Where a polished mast, 100 mm across, slides 350 mm up and down through a robot's top flange, this ring shuts in the seal that keeps dust inside. Measured from the mast's axis and the flange's top face, the flange has a recess 132 mm across and 8 mm deep, with four M3 clearance holes from below on a 123 mm circle; on its floor lie a plastic seal ring, 106 mm outside and 5.8 mm high, which must float with the mast, and round that a foam ring, 114 mm outside and 6 mm high. The arm parks 7.5 mm above the flange and may sink an estimated 3.2 mm further if the lift overruns; 300 rings a year are needed, for ISO Class 3 air and wiping with alcohol, and they carry only the seal's friction.

Height comes first: the arm parks at 7.5 mm and may sink 3.2 mm, so the ring may stand 4.3 mm high at most. I make it 4 mm.

It is round throughout, so it is turned from 6061 aluminium. The bore is 102 mm, 1 mm clear of the mast all round, and only the plastic ring touches the polished tube. Inside, a chamber of 114 mm holds the foam. Its roof lies 6 mm over the recess floor, which gives the 5.8 mm seal ring 0.2 mm to float.

The spigot is 7.7 mm long in the 8 mm recess. It cannot bottom, so the outer lip, 137 mm across, always closes on the flange. Four blind M3 threads open downward, and the top has no screw heads to catch dirt or a cloth. A crown of 20 mm radius falls to the rim and ends in a 0.8 mm land, because an edge running out to nothing would be sharp and soon damaged.

The model, in build123d:

```python
"""Mast collar."""

import math
from build123d import *

COLLAR_D = 137
COLLAR_TOP_D = 118
COLLAR_H = 4
COLLAR_CROWN_R = 20
COLLAR_RIM = 0.8  # the crown ends in a land, since a feather edge would tear
COLLAR_SEAT_D = 132
COLLAR_SEAT_H = 8
COLLAR_RELIEF = 0.3  # under the spigot, so that the collar bears on its lip alone
COLLAR_SPIGOT = COLLAR_SEAT_H - COLLAR_RELIEF
COLLAR_BORE = 102
COLLAR_PCD = 123
FOAM_D = 114
SEAL_H = 6
PITCH = {2: 0.4, 2.5: 0.45, 3: 0.5, 4: 0.7, 5: 0.8, 6: 1, 8: 1.25}
SLIP = 0.05  # off the diameter of a pilot
UP = (0, 0, 1)
DOWN = (0, 0, -1)
HANGING = (Align.CENTER, Align.CENTER, Align.MAX)
CUT = Mode.SUBTRACT


def polar(r, angle):
    return r * math.cos(math.radians(angle)), r * math.sin(math.radians(angle))


def on_circle(pcd, angles, centre=(0, 0)):
    return [(centre[0] + x, centre[1] + y) for x, y in (polar(pcd / 2, a) for a in angles)]


def bolt_circle(pcd, count, start=0, centre=(0, 0)):
    return on_circle(pcd, [start + 360 * k / count for k in range(count)], centre)


def facing(way, *points):
    """Places on a face that looks along way."""
    return [Location(Plane(point, z_dir=way)) for point in points]


def level(z, points, way=UP):
    return facing(way, *[(x, y, z) for x, y in points])


def drill(places, d, depth):
    with Locations(*places):
        Cylinder(d / 2, depth, align=HANGING, mode=CUT)


def tap(places, m, depth):
    """A blind thread, drilled two pitches deeper."""
    drill(places, m - PITCH[m], depth + 2 * PITCH[m])
    drill(places, m, depth)


COLLAR_HOLES = bolt_circle(COLLAR_PCD, 4, 45)

with BuildPart() as collar:
    with BuildSketch(Plane.XZ):
        with BuildLine():
            Polyline((COLLAR_TOP_D / 2, COLLAR_H), (COLLAR_BORE / 2, COLLAR_H), (COLLAR_BORE / 2, SEAL_H - COLLAR_SEAT_H), (FOAM_D / 2, SEAL_H - COLLAR_SEAT_H),
                     (FOAM_D / 2, -COLLAR_SPIGOT), ((COLLAR_SEAT_D - SLIP) / 2, -COLLAR_SPIGOT), ((COLLAR_SEAT_D - SLIP) / 2, 0), (COLLAR_D / 2, 0), (COLLAR_D / 2, COLLAR_RIM))
            RadiusArc((COLLAR_TOP_D / 2, COLLAR_H), (COLLAR_D / 2, COLLAR_RIM), COLLAR_CROWN_R)
        make_face()
    revolve(axis=Axis.Z)
    tap(level(-COLLAR_SPIGOT, COLLAR_HOLES, DOWN), 3, 6.5)

result = collar.part
```
